Wires that pass through a robot's forearm joint must be kept off the hollow shaft that spins round them at up to 2,300 rpm. Heights count from the reducer's flange face. The shaft and its clamp cap have a 20 mm bore, from -7 to 50 mm. The outer link, which the joint turns, offers a 20 mm H7 hole from -9.7 to -13 mm, with a 32.5 mm recess above it. A bearing shim, 30 mm inside, later covers that recess at -8 mm.

Twelve wires and their small plugs need a 13 mm hole. They twist by ±200° and must be tied to the guard on the link's side, about 35 mm below zero. It works indoors, with some grease about; 1,500 are made a year.

Wires rub here at every turn, so the sleeve is moulded in acetal, which is slippery and bears grease.

Inside the shaft it is at most 18 mm across, 1 mm clear all round. It ends at 52.5 mm, 2.5 mm past the spinning cap, so no wire meets an edge in motion. The twisting wires would chafe on a square edge at the mouth, so its inner edge is rounded to 1 mm, by the upper half of the mould; the wall there is 1.4 mm. The bore is narrowest just under this round, at 13.97 mm, and widens downward by 0.02 mm per mm to release the core. Outside, the tube tapers both ways from its flange.

A short band of 20.09 mm presses into the link's hole. The 32 mm flange, 1.5 mm thick, lies in the recess just under the shim, which overlaps it by 1 mm a side and keeps it in even if the press fit creeps.

The lower end reaches -44 mm. Its last 15 mm are cut away to a tongue, to which the wires are tied.

The model, in CadQuery:

```python
"""J4 cable sleeve."""

import cadquery as cq

SLEEVE, SLEEVE_BORE, SLEEVE_SEAT, SLEEVE_FLANGE, SLEEVE_SUNK = 18, 15, 20, 32, 9.7
RING_WEB = 13
CLAMP_HUB = 9
CAP_GAP = 1
CAP_THICK = 3
CAP_TOP = CLAMP_HUB + CAP_GAP + CAP_THICK


def turned(profile):
    """Revolves (radius, z) corners about the z axis."""
    return cq.Workplane("XZ").polyline(profile).close().revolve(360, (0, 0, 0), (0, 1, 0))


J4_WHEEL_AT = 37
J4_SLEEVE = (J4_WHEEL_AT + CAP_TOP + 2.5, -44)
TONGUE_LONG, TONGUE_FACE, SLEEVE_COLLAR, SLEEVE_DRAFT = 15, 4, 1.5, 0.01
SLEEVE_MOUTH = 1  # rounds the mouth's inner edge, where the twisting wires rub


def sleeve_inside(top, end):
    return [(SLEEVE_BORE / 2 - SLEEVE_DRAFT * z, z) for z in (top, end)]


def sleeve(top, end):
    r, seat, collar = SLEEVE / 2, SLEEVE_SEAT / 2 + 0.045, SLEEVE_COLLAR - SLEEVE_SUNK
    body = turned([(SLEEVE_SEAT / 2 + SLEEVE_DRAFT * end, end), (SLEEVE_SEAT / 2 - 0.1, -RING_WEB - 1), (seat, 0.5 - RING_WEB), (seat, -SLEEVE_SUNK),
                   (SLEEVE_FLANGE / 2, -SLEEVE_SUNK), (SLEEVE_FLANGE / 2, collar), (r, collar), (r - SLEEVE_DRAFT * (top - collar), top), *sleeve_inside(top, end)])
    body = body.faces(">Z").edges(cq.selectors.RadiusNthSelector(0)).fillet(SLEEVE_MOUTH)
    beside_tongue = (
        cq.Workplane("XZ")
        .polyline([(-TONGUE_FACE - 0.3, end), (SLEEVE, end), (SLEEVE, end + TONGUE_LONG), (-TONGUE_FACE, end + TONGUE_LONG)])
        .close()
        .extrude(SLEEVE, both=True)
    )
    return body.cut(beside_tongue)


result = sleeve(*J4_SLEEVE)
```
